- Seals two leads where they leave an AGV motor, to IP54.
- It lies in an oval metal box, 20 x 22.5 mm inside, whose lid closes the height to 4.4 mm.
- Measured from the box's middle along its longer way: a 7 mm lead at -3 and a 4 mm lead at +4.8.
- The floor and lid have slightly loose holes round both leads.
- Factory air, some oil, and now and then a tug on a lead.
- 500 a year, too few to pay for a mould.

Rubber hardly changes volume, so a seal in a closed box has to match the room left round the leads. I cut an oval of 18.8 x 21.3 mm from 5 mm sheet. It drops in with 0.6 mm all round. Closing the lid squeezes it by 0.6 mm, or 12 %, and it spreads to the walls. Its 1,400 mm³ then meet 1,380 mm³ of room, and the small excess goes into the play round the leads.

That holds for a true 5 mm. Rubber sheet is commonly up to 0.4 mm over or under, which is 110 mm³: too much for the play, or too little to fill the box. So each sheet must be measured before it is cut, and the oval's width changed to keep the volume: 18.1 mm from 5.4 mm sheet, 19.5 mm from 4.6 mm, with the length always 2.5 mm more.

The holes are 6.6 and 3.6 mm, 0.4 under the jackets, so they grip before the lid is on. Between them 2.7 mm of rubber remains. The leads line the holes up with those in the metal, as they run through floor, rubber and lid; the oval alone could still turn by 29° in its box.

NBR stands the oil, and laser cutting from sheet needs no tool.

CAD program (CadQuery, mm):

```python
"""Cable grommet."""

import cadquery as cq

BOX_STRETCH = 2.5
GROMMET = (18.8, 5)
GROMMET_GRIP = 0.4
POWER_LEAD = (7, 3)
HALL_LEAD = (4, -4.8)
OUTLET_HOLES = [(d, (0, -at)) for d, at in (POWER_LEAD, HALL_LEAD)]

grommet = (
    cq.Workplane("XY")
    .slot2D(BOX_STRETCH + GROMMET[0], GROMMET[0], 90)
    .extrude(GROMMET[1])
)

# a hole for each lead
for d, at in OUTLET_HOLES:
    lead = cq.Workplane("XY").center(*at).circle((d - GROMMET_GRIP) / 2).extrude(GROMMET[1])
    grommet = grommet.cut(lead)

result = grommet
```
